This is the lower right edge of a triangular combat robot's welded steel frame, from the shoulder to the nose. Measure from its outer bottom corner at the shoulder: x along the outer edge, y inward, z up.

- The edge runs at 39° to the robot's centreline. At x = 0 it butts on a 20 × 3 mm flat whose end is square to the centreline, and on a 15 mm square steel post that stands on the flat, flush with that end.
- At the front, the ear of a 5 mm nose plate lies on the outer face from x = 265.7 and bends away from x = 283.3.
- A 4 mm plastic floor hangs underneath, on an M4 bolt at x = 60 (nut 7 mm across flats) and an M3 screw at x = 250, both put in from below.
- A blow on the blades brings up to 27 N m in plan to the front end.
- The frame may distort in welding, and the floor must still fit.
- One a year.

The piece needs an upright face for the nose plate's ear and a flat one for the floor, so it is a 15 × 15 × 3 angle in S235, sawn from stock and welded in. The heel lies on the outer edge.

The shoulder end is mitred at 39° to meet the flat squarely. The front end is cut square at 280 mm. That leaves 14 mm under the ear and stops 3.3 mm before its bend.

Both holes lie 9 mm from the heel, in the middle of the 12 mm of flat leg that is free, so the M4 nut clears the upright leg. The M4 hole is 4.5 mm. The M3 hole is tapped, and 3 mm of steel gives six turns. Both are drilled through the floor's holes after welding, so they match whatever the heat has moved.

The M3 hole, near the front end, sees the highest stress: 27,000 N mm / 132 mm³ = 205 MPa, under the yield of 235.

The part in build123d (millimetres):

```python
"""Right slant angle."""

from math import cos, radians, sin
from build123d import *

TUBE = 15
FLAT = 3
SLANT, SLANT_L = 39, 280  # angle to the robot's centreline, and length along the outer edge
M3 = 3
M4 = 4
M5 = 5
CLEAR = {2: 2.4, M3: 3.4, M4: 4.5, M5: 5.5}
RAIL_GAUGE, SLANT_BOLT = 9, 60  # from the heel of an angle, and along the slant
NOSE_SCREW = 250


def polar(radius, angle):
    return (radius * cos(radians(angle)), radius * sin(radians(angle)))


def angle_section():
    with BuildSketch(Plane.YZ) as section:
        Rectangle(TUBE, FLAT, align=Align.MIN)
        Rectangle(FLAT, TUBE, align=Align.MIN)
    return section.sketch


with BuildPart() as rail:
    extrude(angle_section(), amount=SLANT_L, dir=(1, 0, 0))
    split(bisect_by=Plane(origin=(0, 0, 0), z_dir=(*polar(1, -SLANT), 0)))
    with Locations((SLANT_BOLT, RAIL_GAUGE, FLAT)):
        Hole(CLEAR[M4] / 2)
    with Locations((NOSE_SCREW, RAIL_GAUGE, FLAT)):
        Hole(M3 / 2)

result = rail.part
```
